A rotary table runs on one crossed roller bearing. Its outer race is split and sits in an aluminium housing; this part holds it down.

- Race: 135 mm outside, upper face standing 0.2 mm above the housing. The bearing's shoulders must begin at 128 mm diameter, since the inner race turns just inside.
- The bearing calls for a clamp 0.5 to 1.2 times its 12 mm height, and for twelve screws.
- The housing has M4 threads on a 145 mm circle.
- A gear turns overhead. Its hollow underside leaves a space 164 mm across and 7.5 mm high above the race.
- Worst load: 350 N lifting and a 35 N m tilting moment.
- The space is greased and indoors.
- Two for each machine, 120 a year.

The clamp must press evenly on a thin split race in very little height. Steel is about three times as stiff as aluminium, so I use S355, turned from tube to save the core, then drilled and blackened.

The bore is 128 mm, as the bearing's shoulder asks, so the ring covers the outer 3.5 mm of the race. Less its own 0.3 mm chamfer and the race's 0.6 mm, it bears on 2.6 mm. The outside is 162 mm, which clears the gear's hollow by 1 mm all round. At 7 mm it is 0.58 of the bearing's height and leaves 0.5 mm under the gear.

The M4 heads must not stand up into the gear, so they sit in counterbores 4.4 deep, with 2.6 mm of steel beneath. Tightened to 0.7 N m, each screw pulls about 0.7 / (0.2 × 0.004) = 875 N. The tilting moment and the lift add at most 4 × 35 / (12 × 0.145) + 350 / 12 = 110 N to one screw, so the race stays clamped.

The part in OpenSCAD (millimetres):

```openscad
// Outer clamp ring.

$fn = 96;
eps = 0.01;

M4_clear = 4.5;
M4_counterbore = 8;
EDGE = 0.5;  // chamfer on the ring's upper edges
PIN_LEAD = 0.3;

OUTER_SHOULDER = 128;
CLAMP_T = 7;
OUTER_CLAMP_D = 162;
CLAMP_SUNK = 4.4;

OUTER_CLAMP_SCREWS = [for (k = [0:11]) 15 + 360 * k / 12];  // angles
OUTER_CLAMP_SCREWS_R = 72.5;

module counterbored_hole(clear, counterbore, sunk, depth) {
    translate([0, 0, -depth - eps])
        cylinder(d = clear, h = depth + 2 * eps);
    translate([0, 0, -sunk])
        cylinder(d = counterbore, h = sunk + eps);
}

module clamp_section(bore, outer) {
    polygon([
        [bore / 2 + PIN_LEAD, 0],
        [outer / 2 - PIN_LEAD, 0],
        [outer / 2, PIN_LEAD],
        [outer / 2, CLAMP_T - EDGE],
        [outer / 2 - EDGE, CLAMP_T],
        [bore / 2 + EDGE, CLAMP_T],
        [bore / 2, CLAMP_T - EDGE],
        [bore / 2, PIN_LEAD]
    ]);
}

module ring() {
    difference() {
        rotate_extrude($fn = 360)
            clamp_section(OUTER_SHOULDER, OUTER_CLAMP_D);
        for (angle = OUTER_CLAMP_SCREWS)
            rotate([0, 0, angle])
                translate([OUTER_CLAMP_SCREWS_R, 0, CLAMP_T])
                    counterbored_hole(M4_clear, M4_counterbore, CLAMP_SUNK, CLAMP_T);
    }
}

ring();
```
